A robot arm's joint has three legs, and this link is the long member of each. It connects two knuckles by parallel pivots 88 mm apart. At each end it holds an eye 14 mm wide, rounded at 6.5 mm radius, with ball bearings (4 mm bore, inner ring 5.6 mm across) that turn on a 4 mm shoulder screw with an M3 lock nut. The eyes must swing freely but not rattle.

The straight line between the pivots runs through the joint's centre, where the other two legs and a cable also cross. At mid-length, therefore, everything must keep at least 35 mm to one side of that line, measured along the pivots' direction. The link passes a bending moment of up to 1 N m in the plane of that offset. The three legs never agree exactly, so it must also twist by 1° between its ends, over and over, without harm. We build 15 a year.

The detour settles the shape: a bar that bows 44 mm aside, with a flat middle 25 mm long and a fork at each end. The bar is 8 mm thick, so its inner edge passes 40 mm from the pivot line.

The bar is 13 mm wide, and 1 N m bends it at 1000 / (13 × 8² / 6) = 7 MPa. That is modest for PLA as long as the load runs along the beads. So the link is printed flat and solid, with each layer following the whole bow. A long open bar also gives in twist, which a closed or ribbed frame would resist.

Each fork is 15.6 mm wide inside, with cheeks of 3 mm. Cones 0.7 mm high on the cheeks touch only the bearings' inner rings and leave 0.2 mm of end play. The screw holes are reamed through both cheeks in line, at 4.02 mm, and the lock nut presses into a pocket 1.6 mm deep. The fork's ends meet the print bed at 45°, so they need no support.

The part in FreeCAD (millimetres):

```python
"""Lower link."""

import math
import FreeCAD as App
import Part
from FreeCAD import Vector

LEAD_IN = 0.4  # chamfer at the mouths of the screw holes
M3_NUT = 5.5
BEARING_BORE = 4
PIN_HOLE = BEARING_BORE + 0.02  # reamed through both cheeks in line
BOSS_H, BOSS_D = 0.7, 5.4  # cone that leads the eye in and guides its inner ring
END_PLAY = 0.2  # of an eye between its two cones
SIDE_GAP = BOSS_H + END_PLAY / 2
EYE_D = 13  # also the width of the links
CHEEK = 3
NUT_POCKET, NUT_GRIP = 1.6, 0.05  # the nut is pressed in, so that it stays there while its screw is entered
FORK_DEPTH = EYE_D / 2 + 1  # from the pivot to the bridge

LINK = 88  # between a link's pivots
BOW = 44
FLAT = 25  # length of the bow's middle
BAR = 8  # thickness of the bow
BRIDGE = 6  # thickness of a fork's bridge
CROSS_W = 14  # over the bearings of a cross pivot


def bore(d, depth):
    """A hole from y = 0 toward +y, with a lead-in."""
    outline = [(0, 0), (d / 2 + LEAD_IN, 0), (d / 2, LEAD_IN), (d / 2, depth), (0, depth), (0, 0)]
    face = Part.Face(Part.makePolygon([Vector(x, y, 0) for x, y in outline]))
    return face.revolve(Vector(0, 0, 0), Vector(0, 1, 0), 360)


def nut_pocket(depth):
    """From y = 0 toward -y, with two corners on the x axis."""
    r = (M3_NUT - NUT_GRIP) / 2 / math.cos(math.radians(30))
    corners = [Vector(r * math.cos(math.radians(60 * i)), 0, r * math.sin(math.radians(60 * i))) for i in range(6)]
    return Part.Face(Part.makePolygon(corners + corners[:1])).extrude(Vector(0, -depth, 0))


def eye_outline(length):
    """A strip of the eyes' width, round about two pivots this far apart; the rounds meet the print bed at 45 degrees."""
    r = EYE_D / 2
    land, slope = r * math.tan(math.radians(22.5)), r * math.sqrt(0.5)  # flats in place of a full round
    rounds, sides = [], []
    for way, z in ((1, length), (-1, 0)):
        rounds.append(Part.Arc(Vector(slope, 0, z + way * slope), Vector(0, 0, z + way * r),
                               Vector(-slope, 0, z + way * slope)).toShape())
    for x in (1, -1):
        points = [Vector(x * slope, 0, -slope), Vector(x * r, 0, -land),
                  Vector(x * r, 0, length + land), Vector(x * slope, 0, length + slope)]
        sides.append([Part.LineSegment(a, b).toShape() for a, b in zip(points, points[1:])])
    return Part.Face(Part.Wire(sides[0] + [rounds[0]] + sides[1][::-1] + [rounds[1]]))


def bow_bar(side, start, knee):
    """The bar between the forks, with round ends."""
    r = BAR / 2
    angle = math.atan2(knee - start, BOW - side)
    half = (math.pi / 2 - angle) / 2  # half the bend at a knee
    s, c = r * math.sin(angle), r * math.cos(angle)
    arms, backs, corners = [], [], []
    for z0, way in ((0, 1), (LINK, -1)):
        def at(y, z):
            return Vector(-EYE_D / 2, y, z0 + way * z)

        end_in, end_out = at(-side + s, start + c), at(-side - s, start - c)
        knee_out, back = at(-BOW - s, knee - c), at(-BOW - r, knee)
        corner = at(-BOW + r, knee + r * math.tan(half))
        arms.append([
            Part.LineSegment(corner, end_in).toShape(),
            Part.Arc(end_in, at(-side + c, start - s), end_out).toShape(),
            Part.LineSegment(end_out, knee_out).toShape(),
            Part.Arc(knee_out, at(-BOW - r * math.cos(half), knee - r * math.sin(half)), back).toShape(),
        ])
        backs.append(back)
        corners.append(corner)
    outer, inner = Part.LineSegment(*backs).toShape(), Part.LineSegment(*corners).toShape()
    outline = Part.Wire(arms[0] + [outer] + arms[1][::-1] + [inner])
    return Part.Face(outline).extrude(Vector(EYE_D, 0, 0))


def bowed_link():
    """A fork at each end of a bar that bows toward -y, round the stage's open middle; the pivots lie at z = 0 and at the link's length."""
    inside, knee, depth = CROSS_W / 2 + SIDE_GAP, (LINK - FLAT) / 2, FORK_DEPTH + BRIDGE
    outside, side, start = inside + CHEEK, inside + CHEEK - 1, depth - BAR / 2 + 0.5

    blocks, mouths = [], []
    for z, way in ((0, 1), (LINK, -1)):
        low = min(z - way * FORK_DEPTH, z + way * depth)  # the eyes' outline trims the open end
        blocks.append(Part.makeBox(EYE_D, 2 * outside, depth + FORK_DEPTH, Vector(-EYE_D / 2, -outside, low)))
        mouth = Part.makeBox(EYE_D, 2 * inside, 2 * FORK_DEPTH, Vector(-EYE_D / 2, -inside, z - FORK_DEPTH))
        inner = [e for e in mouth.Edges
                 if abs(e.CenterOfMass.x) < 0.01 and abs(e.CenterOfMass.z - z - way * FORK_DEPTH) < 0.01
                 and abs(e.BoundBox.XLength - EYE_D) < 0.01]
        mouths.append(mouth.makeFillet(1, inner))
    link = bow_bar(side, start, knee).multiFuse(blocks).removeSplitter()
    for mouth in mouths:
        link = link.cut(mouth)
    link = link.removeSplitter()

    # outer corners of the bridges and inner corners of the bow
    rounded = []
    for e in link.Edges:
        p = e.CenterOfMass
        if abs(p.x) < 0.01 and abs(e.BoundBox.XLength - EYE_D) < 0.01:
            if (abs(p.y - outside) < 0.01 and 0 < p.z < LINK) or abs(p.y + BOW - BAR / 2) < 0.01:
                rounded.append(e)
    link = link.makeFillet(3, rounded)

    strip = eye_outline(LINK)
    strip.translate(Vector(0, -2 * BOW, 0))
    link = link.common(strip.extrude(Vector(0, 4 * BOW, 0)))

    for z in (0, LINK):
        for way in (1, -1):
            boss = Part.makeCone(BOSS_D / 2 + BOSS_H, BOSS_D / 2, BOSS_H, Vector(0, way * inside, z), Vector(0, -way, 0))
            link = link.fuse(boss)
        link = link.cut(nut_pocket(NUT_POCKET).translated(Vector(0, outside, z)))
        link = link.cut(bore(PIN_HOLE, 2 * outside).translated(Vector(0, -outside, z)))
    return link.removeSplitter()


result = bowed_link()
Part.show(result)
```
